The upper rear of a mobile robot's base needs a removable skin, wiped down often and pulled off by hand. The base's outer form is 496 × 696 mm at height 186 mm, with side arcs of 1,500 mm radius, end arcs of 420 and corners of 120 mm, and draws in by (z − 186)² / 1,760 at other heights; the 2.5 mm side covers follow it, and their edges slope from y = 85 at z = 377 to y = 140 mm at z = 318 (y rearward from the middle), where this skin must disappear beneath them. Below, another cover ends at z = 317, inside stands a plate edge at y = 320 from z = 370 up, and a magnet block 140 mm wide is glued to the skin at the rear between z = 346 and 366; 60 a year.

A large, thin, curved skin at 60 a year suits vacuum forming: one plug, ABS sheet, then trimming and paint. The wall is 2.5 mm.

Its outer face lies 3.5 mm inside the base's form. The side covers take 2.5 mm of that, which leaves a 1 mm gap. The side covers must come off first, sideways; then neither part scuffs the other. Pulled straight back between them, this skin would rub: from y = 76 to 140 mm the side arc draws in by (140² − 76²) / 3,000 = 4.6 mm, so near the lower edge its front ends are 3.6 mm a side too wide to pass.

The band begins at y = 76. At its top edge it then reaches 9 mm under the side covers, and further lower down. The start also helps the mould: the side arc leans in by asin(76 / 1,494) = 2.9° there, and more toward the rear, so the skin slides off its plug. Begun at the widest line, the sides would have no draft.

It runs from z = 318 to 377, with a 1 mm seam to the cover below. At the top it clears the plate's edge by about 1 mm. It needs no screw holes, as the glued magnet block holds it.

The model, in build123d:

```python
"""Rear top cover."""

import functools
import math
from build123d import *

CUT, KEEP = Mode.SUBTRACT, Mode.INTERSECT
HANGING = (Align.CENTER, Align.CENTER, Align.MAX)
HALF_W, HALF_L = 248, 348
SIDE_R, END_R, CORNER_R = 1500, 420, 120
BELLY_Z, BELLY_R = 186, 880  # the widest line, and the crown of the walls
COVER_TOP_Z = 377
SKIN = 2.5
LAP = 3.5  # the end covers tuck under the side covers
REAR_TOP_COVER_Y = 76
REAR_SEAM_Z = 318
SONAR_X = (55, 89)
SONAR_Z = 60
SONAR_D = 22


def seats(points, way):
    """A place at each point, with z pointing out of the work."""
    return [Location(Plane(p, z_dir=way)) for p in points]


def both(spots):
    return [(s * x, y) for x, y in spots for s in (1, -1)]


def holes(places, d, depth, sink=0):
    """Holes going in from each place, with a 90 degree countersink of diameter sink."""
    with Locations(*places):
        Cylinder(d / 2, depth, align=HANGING, mode=CUT)
        if sink:
            Cone(d / 2, sink / 2, (sink - d) / 2, align=HANGING, mode=CUT)


def block(x, y, z, mode=Mode.ADD):
    """A box between two values on each axis."""
    with Locations((sum(x) / 2, sum(y) / 2, sum(z) / 2)):
        Box(abs(x[1] - x[0]), abs(y[1] - y[0]), abs(z[1] - z[0]), mode=mode)


def plan(inset):
    """The base seen from above, at its widest line less the inset: two side arcs, two end arcs and four corners."""
    side, end = Vector(HALF_W - SIDE_R, 0), Vector(0, HALF_L - END_R)
    a, b, d = SIDE_R - CORNER_R, END_R - CORNER_R, (end - side).length
    corner = side + (end - side).normalized().rotate(Axis.Z, math.degrees(math.acos((a * a + d * d - b * b) / (2 * a * d)))) * a
    p, q = (corner + (corner - centre).normalized() * (CORNER_R - inset) for centre in (side, end))
    with BuildSketch() as sketch:
        with BuildLine():
            for i in (1, -1):
                ThreePointArc((i * p.X, -p.Y), (i * (HALF_W - inset), 0), (i * p.X, p.Y))
                ThreePointArc((-q.X, i * q.Y), (0, i * (HALF_L - inset)), (q.X, i * q.Y))
                for j in (1, -1):
                    RadiusArc((i * p.X, j * p.Y), (i * q.X, j * q.Y), -i * j * (CORNER_R - inset))
        make_face()
    return sketch.sketch


@functools.cache
def hull(inset):
    """The barrel-shaped body of the base, so far inside the side covers' faces."""
    with BuildPart() as part:
        loft([Pos(0, 0, BELLY_Z + rise) * plan(inset + rise ** 2 / (2 * BELLY_R)) for rise in (-210, 0, 210)])
    return part.part


start = REAR_TOP_COVER_Y
low = REAR_SEAM_Z
high = COVER_TOP_Z
sonars = False

way = math.copysign(1, start)
with BuildPart() as part:
    add(hull(LAP))
    add(hull(LAP + SKIN), mode=CUT)
    block((-HALF_L, HALF_L), (start, way * 2 * HALF_L), (low, high), KEEP)
    if sonars:
        holes(seats([(x, way * HALF_L, z) for x, z in both([(x, SONAR_Z) for x in SONAR_X])], (0, way, 0)), SONAR_D + 1, 50)

result = part.part
```
